Two steel uprights, each 80 mm square and 300 mm apart on centres, form the foot of a plastering robot's mast, and two of these parts hold them at that distance and keep them from racking. Measured from the floor, the lower one is centred at 150 mm and the upper at 320 mm. The mast is pushed by a drive on one side only, so if the other side sticks, up to 4,300 N must cross from upright to upright, horizontally and square to the line between them. They are never taken out again, and live among wet mortar. At two per machine, 200 are needed a year.

The gap between the uprights is 300 - 80 = 220 mm, and that is the part's length. Square saw cuts on a hollow section and one drilled hole are all it needs before welding; the section's closed shape resists twist, which a flat bar would not.

I take 50 × 100 mm tube with 6 mm walls, the long side upright. If the two ties share 4,300 N and both ends are fixed, each sees 2,150 N × 110 mm = 237 N m. With the tube's rounded corners, the section modulus in that direction is about 23,500 mm³, so the stress is only 10 MPa. Stiffness and a long weld round each end matter more than strength. 

Welding both ends shut would trap air and water, so a 10 mm hole in the lower wall vents and drains the tube. S235 matches the uprights and welds easily. Bare, it would rust among wet mortar, so it is painted together with the uprights after welding.

The model, in OpenSCAD:

```openscad
// Mast tie. Origin in its middle, not on the floor; x runs from upright to upright, z up.

$fn = 96;

MAST_X = 150;
FIXED = 80;
eps = 0.01;

module rounded_rectangle(w, h, r) {
    offset(r = r)
        square([w - 2 * r, h - 2 * r], center = true);
}

// The section of a hollow bar.
module box_tube(w, h, wall) {
    r = 2 * wall;
    difference() {
        rounded_rectangle(w, h, r);
        rounded_rectangle(w - 2 * wall, h - 2 * wall, r - wall);
    }
}

module tie() {
    difference() {
        rotate([90, 0, 90])
            linear_extrude(height = 2 * (MAST_X - FIXED / 2), center = true)
                box_tube(50, 100, 6);
        // vent and drain
        translate([0, 0, -50 - eps])
            cylinder(d = 10, h = 6 + 2 * eps);
    }
}

tie();
```
